Design the rotating top of an outrunner motor that turns clockwise seen from above. It links shaft, magnet ring and propeller. Heights are from the motor's underside.

- Shaft: 3 mm, ending at 16.5.
- Upper bearing: top face at 11.5, inner ring 4.3 mm across; touch nothing else of it.
- Windings: up to 12.8, inside a 22 mm circle and outside one of 11.8 mm.
- Magnet ring: 26.1 mm bore, 27.9 mm outside, top at 13. It carries 14 magnets, 4 mm wide, with their tops at 11.5, which need even spacing.
- Propeller: hub 7 mm high with a 5.03 mm bore, its underside at 16.7. An M5 × 0.8 nut, threaded 6.8 mm deep, holds it down and must not work loose if the propeller slips.

Loads are 5 N upward, 0.05 N m of torque and 0.22 N m of tilt at 18,100 rpm. Warm air must get out at the top. Make 1,000 a year.

Propeller and magnets must run true to the shaft, so one piece of 6061-T6 carries all three fits. It is turned from bar, then milled.

The bore is 2.98 mm for a press on the shaft. Below it a 4.2 mm nose rests on the bearing's inner ring alone. The hollow is 24 mm across with its roof at 13.5, which leaves 0.7 mm over the windings. A 26.13 mm spigot presses into the magnet ring. Its foot has 14 notches, 4.1 mm wide, which space the magnets while they are bonded.

The stud is 5 mm across and 12.5 mm long. Its plain lower part centres the hub; then come a relief groove and 6.4 mm of M5 thread. A slipping propeller on a clockwise rotor drags the nut anticlockwise, so the thread is left-handed and tightens. Seven 3.2 mm vents open at the rim, round the foot of a shallow cone.

The part in build123d (millimetres):

```python
"""Bell CW. The stud is drawn plain; its M5 thread is cut left-handed."""

from build123d import *

BELL_D = 27.9
BODY_H = 16.7
STUD_D = 5
STUD_L = 12.5
TUBE_H = 11.5
SHAFT_D = 3
POLES = 14
MAGNET_W = 4
RING_BORE = 26.1
RING_TOP = 13
RING_GRIP = 0.03
RIM_TOP, CONE_FOOT, CONE_TOP, HUB_SEAT_D = 14.1, (12.8, 15), 16.2, 11.5
BELL_ROOM_D, BELL_ROOF, BOSS_D, NOSE_D, NOSE_TOP = 24, 13.5, 7, 4.2, 12.1
BELL_VENTS, BELL_VENT_W, BELL_VENT_R = POLES // 2, 3.2, 13
COMB_H, COMB_PLAY = 0.8, 0.1  # a comb on the bell's spigot spaces the magnets; each rotor is then balanced with putty
BELL_FOOT = TUBE_H - COMB_H
RELIEF_D, RELIEF_Z, RELIEF_W = 3.9, 21.2, 1.6
SHAFT_TO = 16.5
SHAFT_GRIP = 0.02
SHAFT_PILOT = 2.8
SHAFT_PILOT_END = 17.3
LEAD_IN = 0.3


def slot(start, end, width):
    start, end = Vector(start), Vector(end)
    with BuildSketch(mode=Mode.PRIVATE) as shape:
        SlotCenterPoint((start + end) / 2, end, width)
    return shape.face()


def cut(faces, low, high):
    """Takes the faces out of the part that is being built, between two heights."""
    extrude([Pos(0, 0, low) * face for face in faces], high - low, dir=(0, 0, 1), mode=Mode.SUBTRACT)


def turned(profile):
    """Adds the solid that a half section (radius, z) sweeps about z."""
    revolve(Face(Wire.make_polygon([(r, 0, z) for r, z in profile])), Axis.Z)


def bell_vents():
    return [Rot(0, 0, k * 360 / BELL_VENTS) * slot((BELL_VENT_R, 0), (BELL_D / 2 + 2, 0), BELL_VENT_W) for k in range(BELL_VENTS)]


def magnet_notches():
    return [Rot(0, 0, k * 360 / POLES) * slot((BELL_ROOM_D / 2 - 1, 0), (BELL_D / 2, 0), MAGNET_W + COMB_PLAY) for k in range(POLES)]


bore, spigot, stud, top, c = (SHAFT_D - SHAFT_GRIP) / 2, (RING_BORE + RING_GRIP) / 2, STUD_D / 2, BODY_H + STUD_L, LEAD_IN
with BuildPart() as bell:
    turned([(bore + 0.2, TUBE_H), (BELL_ROOM_D / 2, TUBE_H), (BELL_ROOM_D / 2, BELL_FOOT), (spigot - c, BELL_FOOT), (spigot, BELL_FOOT + c),
            (spigot, RING_TOP), (BELL_D / 2, RING_TOP), (BELL_D / 2, RIM_TOP), CONE_FOOT,
            (HUB_SEAT_D / 2, CONE_TOP), (HUB_SEAT_D / 2, BODY_H), (stud, BODY_H), (stud, RELIEF_Z), (RELIEF_D / 2, RELIEF_Z), (RELIEF_D / 2, RELIEF_Z + RELIEF_W),
            (stud, RELIEF_Z + RELIEF_W), (stud, top - 2 * c), (stud - 2 * c, top), (0, top), (0, SHAFT_PILOT_END + 0.3 * SHAFT_PILOT),
            (SHAFT_PILOT / 2, SHAFT_PILOT_END), (SHAFT_PILOT / 2, SHAFT_TO), (bore, SHAFT_TO), (bore, TUBE_H + 0.2)])
    for inside, roof in ((NOSE_D, NOSE_TOP), (BOSS_D, BELL_ROOF)):
        with BuildSketch(Plane.XY.offset(TUBE_H)):
            Circle(BELL_ROOM_D / 2)
            Circle(inside / 2, mode=Mode.SUBTRACT)
        extrude(amount=roof - TUBE_H, mode=Mode.SUBTRACT)
    cut(magnet_notches(), BELL_FOOT, TUBE_H)
    cut(bell_vents(), TUBE_H, BODY_H)

result = bell.part
```
